Two upright levers on the chest of a wind-up toy must swing together. One part ties them.

- Each lever carries a round spigot, 4 mm in diameter and 2.6 mm long, between a 5.4 mm shoulder and a 5 mm screw head. The spigots' axes are parallel and 27 mm apart.
- The levers swing about 12 degrees each way, up to three times a second, and the part must turn freely on both spigots.
- The drive loads it with about 1.6 N along its length.
- A turning disc passes 3.1 mm behind the spigots' shoulders.
- It is in plain sight, within a child's reach, and runs dry.
- 500,000 a year, in a bright colour without paint.

The load hardly matters: 1.6 N over the two 1.1 mm walls of an eye, 2.2 mm thick, is about 0.3 MPa. Handling and moulding set the sizes.

A flat ABS bar, 4.4 mm wide and 2.2 mm thick, fills a simple two-plate mould and brings its colour with it. The thickness leaves 0.4 mm of end play on the 2.6 mm spigots, so a tightened screw can't clamp it. The eyes are bored 4.2 mm, for 0.2 mm of play. They are 6.4 mm across, and the 5 mm screw heads overlap the bores enough to keep the bar on.

The back is flat and forms the parting face. The front edges are rounded to 0.3 mm for fingers. A shallow round ejector mark sits off centre on the front.

The model, in build123d:

```python
"""Crossbar."""

from math import radians, tan
from build123d import *

PLAY = 0.2  # of an eye on its spigot, across
SPIGOT_D = 4
HIP_X = 12.5
BAR_OFFSET = 1
BAR_T = 2.2
BAR_W = 4.4
BAR_EYE_R = 3.2
BAR_SPAN = 2 * (HIP_X + BAR_OFFSET)
MARK_X, MARK_D, MARK_DEPTH = -5.6, 3, 0.1


def outline(points, plane=Plane.XY):
    with BuildSketch(plane) as sketch:
        with BuildLine():
            Polyline(*points, close=True)
        make_face()
    return sketch.sketch


def pin(at, d, start, end, mouth=0, draft=0):
    """A round pin or hole along z, narrowing by draft; mouth flares it at its start, or chamfers its far end if negative."""
    r, way = d / 2, 1 if end > start else -1
    far = r - abs(end - start) * tan(radians(draft))
    side = [(r + mouth, start), (r, start + way * mouth), (far, end)] if mouth > 0 else [(r, start), (far, end + way * mouth), (far + mouth, end)]
    with BuildPart() as tool:
        revolve(outline([(0, start), *dict.fromkeys(side), (0, end)], Plane.XZ), Axis.Z)
    return tool.part.moved(Location(at))


with BuildPart() as bar:
    with BuildSketch():
        Rectangle(BAR_SPAN, BAR_W)
        with GridLocations(BAR_SPAN, 0, 2, 1):
            Circle(BAR_EYE_R)
        fillet([v for v in vertices() if abs(v.Y) > 1], 0.5)
    extrude(amount=BAR_T)
    fillet(bar.edges().group_by(Axis.Z)[-1], 0.3)
    with GridLocations(BAR_SPAN, 0, 2, 1):
        Hole((SPIGOT_D + PLAY) / 2)
    add(pin((MARK_X, 0), MARK_D, BAR_T - MARK_DEPTH, BAR_T), mode=Mode.SUBTRACT)  # ejector mark

result = bar.part
```
